In a small toy quadcopter a 2.8 g lithium pouch pack hangs under the circuit board, and this part, needed 200,000 times a year, holds it there and keeps its soft wrap off the board. Seen from above, the pack is 17 x 15 mm, with its corners rounded to 1 mm; the room under the board is 8.3 mm deep and the pack 7 mm thick, of which at least 0.6 mm must stay free for swelling. Measured from the pack's centre, two live solder tails of the charging socket, 1.25 mm apart and 0.2 mm high, lie on the board's underside 7.9 to 8.9 mm out, beyond the middle of one long edge, and must be covered as well. The socket's housing, 4.25 mm wide, begins at their far end, 8.9 mm out.

Holding and insulating in one piece calls for double-sided foam tape, die cut from strip, which needs no glue or curing in assembly.

It covers the pack's whole 17 x 15 mm outline, so no edge of the wrap can touch the board. The foam is 0.5 mm thick, which leaves 8.3 - 7 - 0.5 = 0.8 mm for the pouch to swell. From the middle of one long edge a tongue 4 mm wide stands out 1.5 mm. It reaches 9.0 mm from the centre, 0.1 mm past the far end of the tails, so its soft end is squeezed by that much against the socket's housing, and the foam gives way over the tails' 0.2 mm height. The outer corners are rounded to 1 mm.

The part in build123d (millimetres):

```python
"""Cell pad."""

from build123d import *

FOAM_SIZE, FOAM_CORNER, FOAM_TONGUE = (17, 15, 0.5), 1, (4, 1.5)  # covers the pack, and with its tongue the socket's tails

with BuildPart() as pad:
    with BuildSketch():
        RectangleRounded(*FOAM_SIZE[:2], FOAM_CORNER)
        with Locations((0, -FOAM_SIZE[1] / 2)):
            RectangleRounded(FOAM_TONGUE[0], 2 * FOAM_TONGUE[1], FOAM_CORNER)
    extrude(amount=FOAM_SIZE[2])

result = pad.part
```
